- Protects a drone's radio receiver, which lies on a flat floor. Datum: the receiver's centre, x across, y aft.
- The receiver is 15 mm across, 10 mm fore and aft, and up to 4.2 mm high. Leads leave it on both sides, in x.
- The floor, 2 mm thick, has four 2.2 mm holes at (±7.5, ±7.7). M2 x 6 screws come up through them from below, and the cover must come off again many times.
- Posts stand at (±15.5, -11.5), 4.5 mm in diameter, and at (±10, 14.5), 8.4 mm with their sleeves. Nuts 5.5 mm across their corners lie at (±15.5, 7).
- Crashes throw loose gear against it; there is no steady load.
- 20,000 are needed each year.

A small soft cap suits a part that is hit now and then and must not crack. I mould it in TPU, with 1.1 mm walls and 1° of draft on the outside.

TPU holds no M2 thread for long, so each corner has a round boss of 5 mm for a knurled brass insert, 4 mm long, set with heat in a 3 mm bore. The knurl must stand proud of the bore, at 3.2 to 3.5 mm over its crests, or the insert turns with the screw. The inserts go in from the top and rest on a 1.5 mm step. The screws pull from below and seat them harder.

The walls between the bosses are set back by 1 mm. Over its bosses the cover measures 20 x 20.4 mm, clear of the posts and nuts. Inside, the room is 15.8 mm wide and 4.4 mm high, and the bosses leave 10.4 mm fore and aft, so the receiver just fits between them.

A notch 7 mm wide and 2 mm high in each side lets the leads out. The total height is 5.5 mm.

The part in build123d (millimetres):

```python
"""Receiver cover. The floor is z = 0, and the receiver's centre lies at y = COVER_Y."""

from build123d import *

M2_CLEAR = 2.2
DRAFT = 1  # degrees, on the outside; inside, the soft TPU draws without it
COVER_Y, COVER_PITCH = -47.5, (15, 15.4)
COVER_BOLTS = [(COVER_PITCH[0] / 2, COVER_Y + way * COVER_PITCH[1] / 2) for way in (-1, 1)]
COVER_H, COVER_WALL, COVER_EDGE = 5.5, 1.1, 0.7  # its room takes a receiver to 10 x 15 x 4.2 that lies across
COVER_BOSS_R, COVER_WAIST, COVER_BLEND = 2.5, 1, 3  # a round boss at each corner, and the walls set back between them
COVER_NOTCH, BRASS_D, BRASS_L = (7, 2), 3, 4


def both(*points):
    """Each point and its mirror image on the right side."""
    return [(side * x, y) for x, y in points for side in (1, -1)]


def cover_bosses():
    with BuildSketch() as sketch, Locations(*both(*COVER_BOLTS)):
        Circle(COVER_BOSS_R)
    return sketch.sketch


def cover_box(inset):
    with BuildSketch() as sketch, Locations((0, COVER_Y)):
        Rectangle(*[pitch + 2 * (COVER_BOSS_R - COVER_WAIST - inset) for pitch in COVER_PITCH])
    return sketch.sketch


def cover_room():
    with BuildSketch() as sketch:
        add(cover_box(COVER_WALL))
        add(cover_bosses(), mode=Mode.SUBTRACT)
    return sketch.sketch


with BuildPart() as cover:
    with BuildSketch() as plan:
        add([cover_box(0), cover_bosses()])
        fillet(plan.vertices(), COVER_BLEND)
    extrude(amount=COVER_H, taper=DRAFT)
    fillet(cover.faces().sort_by(Axis.Z)[-1].edges(), COVER_EDGE)
    extrude(cover_room(), COVER_H - COVER_WALL, mode=Mode.SUBTRACT)
    with Locations((0, COVER_Y)):
        Box(2 * COVER_PITCH[0], COVER_NOTCH[0], 2 * COVER_NOTCH[1], mode=Mode.SUBTRACT)
    with Locations(Plane.XY.offset(COVER_H)), Locations(*both(*COVER_BOLTS)):
        CounterBoreHole(M2_CLEAR / 2, BRASS_D / 2, BRASS_L)

result = cover.part
```
